Inside a waiter robot one upright carries both arms and the head, and the cables climb through it. Heights are from the top of its foot plate, which has a 28 mm cable hole in the middle.

- The head's cap plate lies at 674.
- Shoulder plates, 70 square, stand against its left and right sides at 554, with inner faces 40 apart.
- A waist plate with a 40.3 mm square opening fits round it at 233 to 237.
- Two cross bars, 24 high, lie against its back at 334 and 469.
- All these plates are of mild steel, and are fixed for good.
- Cables leave in front at 54, 211, 394 and 509, and behind at 54 and 394, through snap bushings for 20 mm holes.
- The trays, with a guest leaning on them, bend it forward with 127 N m along its whole length below the shoulders.

A hundred a year; dry indoor air.

The plates round it ask for a 40 mm square section with flat sides, and the cables ask for a hollow one. A standard 40 × 40 × 2 steel tube gives both. It is sawn to 674 and welds directly to its mild-steel neighbours.

The wall follows from the weakest section. At 54 and 394 a 20 mm hole cuts both the front and the back, the faces that bending loads most. That lowers the section modulus from 3,470 to 2,020 mm³, and 127 N m gives 63 MPa there, little more than a quarter of the steel's yield strength.

The cable holes keep to the front and back faces, so that the sides under the shoulder plates stay whole. The two at the back lie clear of both cross bars. Bushings cover the cut edges. The inside is 36 wide, more than the 28 mm hole in the foot. The tube is powder coated after welding.

The model, in build123d:

```python
"""Column."""

from build123d import *

SLIT_Z = 767
NECK_TOP = 1240
NECK_FLANGE = 4
COLUMN = 40
CHASSIS_Z = 100
CHASSIS_T = 8
CHASSIS_TOP = CHASSIS_Z + CHASSIS_T
POST_L = 215
DECK_T = 6
MID_Z = CHASSIS_TOP + POST_L + DECK_T  # upper faces of the decks
TOP_Z = MID_Z + POST_L + DECK_T
FOOT_T = 6
COLUMN_WALL, COLUMN_Z = 2, TOP_Z + FOOT_T
CAP_T = 6
CAP_Z = NECK_TOP - NECK_FLANGE - CAP_T
COLUMN_PORTS = (610, SLIT_Z, 950, 1065)  # cable ways
GROMMET_HOLE = 20
UNDER = (Align.CENTER, Align.CENTER, Align.MAX)
UP = (0, 0, 1)


def at(point, way=UP):
    """A place whose z axis points the given way."""
    return Plane(origin=point, z_dir=way).location


def along(place, distance):
    return place * Pos(0, 0, distance)


def bore(places, d, depth, over=0):
    """Holes that go in from each place, against its z axis, and start so far over it."""
    with Locations(*[along(place, over) for place in places]):
        Cylinder(d / 2, depth + over, align=UNDER, mode=Mode.SUBTRACT)


PORTS = [at((0, s * COLUMN / 2, z), (0, s, 0)) for s, heights in ((-1, COLUMN_PORTS), (1, COLUMN_PORTS[::2])) for z in heights]
COLUMN_HOLES = [Pos(0, 0, -COLUMN_Z) * place for place in PORTS]

with BuildPart() as column:
    with BuildSketch():
        RectangleRounded(COLUMN, COLUMN, 2 * COLUMN_WALL)
        RectangleRounded(COLUMN - 2 * COLUMN_WALL, COLUMN - 2 * COLUMN_WALL, COLUMN_WALL, mode=Mode.SUBTRACT)
    extrude(amount=CAP_Z - COLUMN_Z)
    bore(COLUMN_HOLES, GROMMET_HOLE, 2 * COLUMN_WALL)

result = column.part
```
